A table walker of up to 170 g stands on one leg at a time. Please design that leg with its foot; we build twenty a year, two to a walker, half a turn apart.

Two level pins carry it, one 63 mm above the other, the lower 63 mm above the table. Both run round circles of 10 mm radius in step. Their spacing may be 0.45 mm out.

Across the walker, from its middle plane: gears end at 21.8 mm. Each pin has a hexagon post, 5.5 across flats, up to 27 mm, then a ball bearing of 8 mm diameter to 31 mm, whose outermost 0.9 mm is a 9.5 mm flange. A nut follows.

The weight acts in the middle plane, up to 15 mm ahead of the pins. The feet must pass each other, and nothing may reach more than 22 mm beyond the middle plane on the far side. Length over the foot: 90 mm at most. Indoor use.

The weight acts well inboard of the pins, so the foot has to reach under it and still let its twin pass. It is a flat U, 76 x 50 x 5 mm, whose two 9 mm toes run 19.9 mm past the middle plane. The feet pass 20 mm out of step, which leaves 11 mm between toes.

The bar is 11 x 7.5 mm and swells to 14 mm round each bearing. The lower bearing fits a round 8.2 mm seat. The upper one gets a slot that lets it move 0.6 mm each way, more than the 0.45 mm error, so the pins cannot bind. Rings 0.4 mm high on the inner face meet the gear before the bar can touch its teeth.

I print it in PLA on its outer face, toes upward. The bearing flanges then rest on the flat bed side, and the bores need no shoulder. The toes bend across their layers, but with all the weight on one the stress is only 1.7 × 22.6/37.5 = 1 MPa. Their roots are rounded by 4 mm.

The part in build123d (millimetres):

```python
"""Leg. Outer face on z = 0, sole on y = 0, toes along +z."""

from build123d import *

AXLE_SPAN = 63
PUSH_FIT = 0.2  # on a printed seat or socket, which comes out 0.1 to 0.2 small
LEG_W = 11
LEG_T = 7.5
LOW_PIN = 63
LEG_TOP = 13
LEG_TOP_R = 5
BOSS_D = 14
BOSS_BLEND = 4
ANKLE_R = 5
FOOT_L = 76
FOOT_W = 50
FOOT_T = 5
TOE_W = 9
TOE_TIP_R = 3
TOE_ROOT_R = 4
EDGE = 0.4  # chamfer on the bed edges
LEG_FLOAT = 0.6  # each way along the leg, for its upper bearing: takes up errors of axle span and throw
SEAT_LEAD = 0.2  # leaves the bearing's flange a flat to lie on
THRUST_D, THRUST_H = 12, 0.4  # rings that keep the leg's bar off the teeth
LEG_BEARING_D = 8
ON_BASE = (Align.CENTER, Align.CENTER, Align.MIN)

pins = (LOW_PIN, LOW_PIN + AXLE_SPAN)
with BuildPart() as leg:
    with BuildSketch() as side:
        Rectangle(LEG_W, pins[1] + LEG_TOP, align=(Align.CENTER, Align.MIN))
        fillet(side.vertices().group_by(Axis.Y)[-1], LEG_TOP_R)
        Rectangle(FOOT_L, FOOT_T, align=(Align.CENTER, Align.MIN))
        fillet([v for v in side.vertices() if abs(v.Y - FOOT_T) < 0.01 and abs(v.X) < LEG_W], ANKLE_R)
        with Locations([(0, y) for y in pins]):
            Circle(BOSS_D / 2)
        fillet([v for v in side.vertices() if abs(abs(v.X) - LEG_W / 2) < 0.01 and min(abs(v.Y - y) for y in pins) < BOSS_D / 2], BOSS_BLEND)
    extrude(amount=LEG_T)
    with BuildSketch(Plane.XZ) as sole:
        Rectangle(FOOT_L, FOOT_W, align=(Align.CENTER, Align.MIN))
        with Locations((0, LEG_T)):
            Rectangle(FOOT_L - 2 * TOE_W, FOOT_W, align=(Align.CENTER, Align.MIN), mode=Mode.SUBTRACT)
        fillet(sole.vertices().group_by(Axis.Y)[1], TOE_ROOT_R)
        fillet(sole.vertices().group_by(Axis.Y)[-1], TOE_TIP_R)
    extrude(amount=-FOOT_T)
    chamfer(leg.faces().sort_by(Axis.Z)[0].edges(), EDGE)
    with Locations([(0, y, LEG_T) for y in pins]):
        Cylinder(THRUST_D / 2, THRUST_H, align=ON_BASE)
    with BuildSketch():  # bearings F693 lie with their flanges on the outer face: the lower in a seat, the upper in a slot
        with Locations((0, pins[0])):
            Circle((LEG_BEARING_D + PUSH_FIT) / 2)
        with Locations((0, pins[1])):
            SlotCenterToCenter(2 * LEG_FLOAT, LEG_BEARING_D + PUSH_FIT, rotation=90)
    extrude(amount=LEG_T + THRUST_H, mode=Mode.SUBTRACT)
    chamfer([e for seat in leg.faces().sort_by(Axis.Z)[0].inner_wires() for e in seat.edges()], SEAT_LEAD)

result = leg.part
```
